A circuit board, 32 x 28.5 x 1.6, stands upright across a small robot between two decks 35 mm apart. House it. Datum: lower deck's top face at the robot's centre, x to the rear, in mm.

The board's mid-plane is at x = 21.4. Three plugs enter its front, up to 13 wide, from 7 below the board's middle upwards, with 15 N; their leads leave them 8 to 9.8 in front of the board. At its rear a switch 8.6 tall (y = 11, 0.5 below the middle) has a knob ending 8.7 behind the board, and a charge socket 9 tall (y = -10, 6.5 above the middle) stands out 7.5. The charging lead pulls rearwards with 20 N.

Lower deck: 2.5 holes at (23.5, ±11) for 2.2 x 8 tapping screws, and at (23.5, ±4.5) for locating. Upper deck: 2.5 holes at (17, ±14.6). Both decks are 2 thick. Motor brackets in front rise to 11.5 as far back as x = 15.6; their screw tips rise to 6 at x = 18, their ears to 3.7 at x = 20.4. Tyres turn beyond y = ±21.9, and no lead may reach them. 3,000 a year.

The upper deck can be the lid, so I leave the box open at the top and slide the board down into it. The switch's knob stands outside the rear wall, so the rear notches are open upwards too.

It is moulded in ABS with 1.2 mm walls, 1.5 at the front, and measures 15 x 35.4 x 30 mm, on two 4.8 mm legs for the tapping screws. The board runs between the front wall and two ribs. Draft narrows this slot from 2.4 mm at the rim to 1.8 at the floor, so the board enters easily and ends up snug.

A 26 x 24 mm window admits the plugs. The side walls run forward as cheeks beside the plugs, and stop above the brackets. They hold back a lead that folds rearwards, but they end at x = 12.9, and the leads leave the plugs at x = 12.6 and 10.8. From there on the box doesn't guard them: they must be short enough, or tied, so that none swings out to y = ±21.9.

Pegs go into both decks, so that a pull doesn't rock the box on its legs. Of the lead's 20 N, about 13 reach the nearer upper peg. If the peg bears 1.7 mm up, its 2.35 mm root sees 17 MPa, against a yield near 40.

CAD program (CadQuery, mm):

```python
"""Board box. Open at the top, where the upper deck closes it over the board.

The origin is in the middle of the rim, at x = 20.4 and 34.8 above the lower deck's top face; x runs to the rear and z up.
"""

import math
import cadquery as cq

DRAFT = 1
FINE_DRAFT = 0.6
ROOT_R = 0.4  # inside corners of the mouldings
LEAD_IN = 0.3
PEG_HOLE_D, PEG_PLAY, PEG_L = 2.5, 0.15, 1.8  # moulded pegs that locate in the decks
MOTOR_H = 10
TYRE_R = 21.5
AXLE_Z = TYRE_R
DECK_T = 2
PILLAR_L = 35
BOTTOM_Z = AXLE_Z - MOTOR_H / 2 - DECK_T  # undersides of the two decks, from the floor
MIDDLE_Z = BOTTOM_Z + DECK_T + PILLAR_L
BOX_X, BOX_L, BOX_W, BOX_WALL, BOX_CORNER, BOX_REAR_CORNER = 20.4, 15, 35.4, 1.2, 2, 5
BOX_CORNER = 5 if BOX_CORNER > BOX_REAR_CORNER else BOX_CORNER
BOX_H, BOX_CHEEK_H, BOX_GAP = 30, 20, 0.2
BOX_Z = MIDDLE_Z - BOX_GAP
BOX_LEG_H = PILLAR_L - BOX_GAP - BOX_H
BOX_WINDOW_W, BOX_WINDOW_H, BOX_FRONT_WALL, BOX_NOTCH_W, BOX_NOTCH_PLAY = 26, 24, 1.5, 5.8, 0.8
BOX_RIB_T, BOX_RIB_OUT, BOX_SLOT_W = 0.9, 1.7, 2.4
BOX_LEG_X, BOX_LEG_Y, BOX_LEG_D, BOX_LOWER_PEG_Y, BOX_UPPER_PEG_AT = 3.1, 11, 4.6, 4.5, (-3.4, 14.6)
TAPPING_PILOT = 1.7
BOARD_X = 21.4
BOARD_H = 28.5
BOARD_Z = BOX_Z - BOX_H + BOX_WALL + BOARD_H / 2
SWITCH_AT = (11, -0.5)
SWITCH_L = 8.6
USB_AT = (-10, 6.5)
USB_SHELL = 0.3
USB_MOUTH = (8.34, 2.56)


def peg(length=PEG_L):
    """Stands on z = 0, with draft and a lead-in."""
    root_r = (PEG_HOLE_D - PEG_PLAY) / 2
    tip_r = root_r - length * math.tan(math.radians(FINE_DRAFT))
    return (
        cq.Workplane("XZ")
        .polyline([(0, 0), (root_r, 0), (tip_r, length - LEAD_IN), (tip_r - LEAD_IN, length), (0, length)])
        .close()
        .revolve(360, (0, 0, 0), (0, 1, 0))
    )


def opening(width, height, corner_r):
    """Hangs from the rim, with draft and two round lower corners."""
    top, bottom = width / 2, width / 2 - height * math.tan(math.radians(DRAFT))
    return (
        cq.Sketch()
        .polygon([(-top, 0), (-bottom, -height), (bottom, -height), (top, 0), (-top, 0)])
        .vertices("<Y")
        .fillet(corner_r)
    )


def box_block():
    """The board box's outer body, with its rim at z = 0: a flat cup on two legs, whose sides run forward as cheeks."""
    front = BOARD_X - BOX_X - BOX_SLOT_W / 2 - BOX_FRONT_WALL
    lean = math.tan(math.radians(FINE_DRAFT))
    outline = (
        cq.Sketch()
        .rect(BOX_L, BOX_W)
        .vertices(">X")
        .fillet(BOX_REAR_CORNER)
        .reset()
        .vertices("<X")
        .fillet(BOX_WALL / 2)
    )
    block = cq.Workplane("XY").placeSketch(outline).extrude(-BOX_H, taper=FINE_DRAFT)
    # The cheeks stand beside the plugs, and end above the motor brackets
    knee_x, knee_z = front + BOX_H * lean + BOX_FRONT_WALL - BOX_WALL, -BOX_CHEEK_H - BOX_L / 2 - front
    below_cheeks = (
        cq.Workplane("XZ")
        .polyline([
            (-BOX_L / 2, -BOX_CHEEK_H),
            (-BOX_L / 2, -BOX_H),
            (knee_x, -BOX_H),
            (knee_x - (BOX_H + knee_z) * lean, knee_z),
        ])
        .close()
        .extrude(BOX_W, both=True)
    )
    block = block.cut(below_cheeks)
    block = block.faces("<Z").edges("not <X").fillet(BOX_WALL + ROOT_R)
    plug_room = (
        cq.Workplane("XY", origin=(front - BOX_L / 2, 0, -BOX_FRONT_WALL))
        .placeSketch(cq.Sketch().rect(BOX_L, BOX_W - 2 * BOX_FRONT_WALL).vertices().fillet(ROOT_R))
        .extrude(BOX_FRONT_WALL - BOX_H, taper=-FINE_DRAFT)
    )
    block = block.cut(plug_room)
    # Two legs for tapping screws, and two pegs
    leg_points = [(0, -BOX_LEG_Y), (0, BOX_LEG_Y)]
    legs = (
        cq.Workplane("XY", origin=(BOX_LEG_X, 0, -BOX_H))
        .pushPoints(leg_points)
        .circle(BOX_LEG_D / 2)
        .extrude(-BOX_LEG_H, taper=FINE_DRAFT)
    )
    block = (
        block.union(legs)
        .faces("<Z")
        .workplane(origin=(BOX_LEG_X, 0, 0))
        .pushPoints(leg_points)
        .cskHole(TAPPING_PILOT, TAPPING_PILOT + 2 * LEAD_IN, 90, BOX_LEG_H + BOX_WALL)
    )
    lower_peg = peg(BOX_LEG_H + PEG_L).rotate((0, 0, 0), (1, 0, 0), 180)
    for y in (-BOX_LOWER_PEG_Y, BOX_LOWER_PEG_Y):
        block = block.union(lower_peg.translate((BOX_LEG_X, y, -BOX_H)))
    return block


slot_x, inner_w = BOARD_X - BOX_X, BOX_W - 2 * BOX_WALL
front, rear = slot_x - BOX_SLOT_W / 2, BOX_L / 2 - BOX_WALL
notches = [(SWITCH_AT, SWITCH_L), (USB_AT, USB_MOUTH[0] + 2 * USB_SHELL)]

rib_h = BOX_H - BOX_WALL - 2 * LEAD_IN
rib_spread = 2 * rib_h * math.tan(math.radians(FINE_DRAFT))
rib = (
    cq.Workplane("XY", origin=(0, 0, BOX_WALL - BOX_H))
    .rect(BOX_RIB_T + rib_spread, BOX_RIB_OUT + 2 * LEAD_IN + rib_spread)
    .extrude(rib_h, taper=FINE_DRAFT)
    .faces(">Z")
    .edges("<X")
    .chamfer(LEAD_IN)
)

# The board slides down between the front wall and a rib on each side wall
room = (
    cq.Workplane("XY", origin=((front + rear) / 2, 0, 0))
    .placeSketch(cq.Sketch().rect(rear - front, inner_w).vertices(">X").fillet(BOX_REAR_CORNER - BOX_WALL))
    .extrude(BOX_WALL - BOX_H, taper=FINE_DRAFT)
)
box = box_block().cut(room)
box = box.newObject(box.faces(">Z").val().innerWires()[0].Edges()).chamfer(LEAD_IN)
rib_y = (inner_w - BOX_RIB_OUT + 2 * LEAD_IN) / 2
for y in (-rib_y, rib_y):
    box = box.union(rib.translate((slot_x + (BOX_SLOT_W + BOX_RIB_T) / 2, y, 0)))

# Front window for the three plugs
window = (
    cq.Workplane("YZ", origin=(slot_x, 0, 0))
    .placeSketch(opening(BOX_WINDOW_W, BOX_WINDOW_H, BOX_CORNER))
    .extrude(-BOX_L)
)
box = box.cut(window)

# Rear notches for the switch and the charge socket
for (y, z), length in notches:
    notch = (
        cq.Workplane("YZ", origin=(slot_x + BOX_SLOT_W, y, 0))
        .placeSketch(opening(BOX_NOTCH_W, BOX_Z - BOARD_Z - z + length / 2 + BOX_NOTCH_PLAY, BOX_NOTCH_PLAY))
        .extrude(BOX_L)
    )
    box = box.cut(notch)

# Two pegs lead a pull on a plug into the upper deck
for y in (-BOX_UPPER_PEG_AT[1], BOX_UPPER_PEG_AT[1]):
    box = box.union(peg(BOX_GAP + PEG_L).translate((BOX_UPPER_PEG_AT[0], y, 0)))

result = box
```
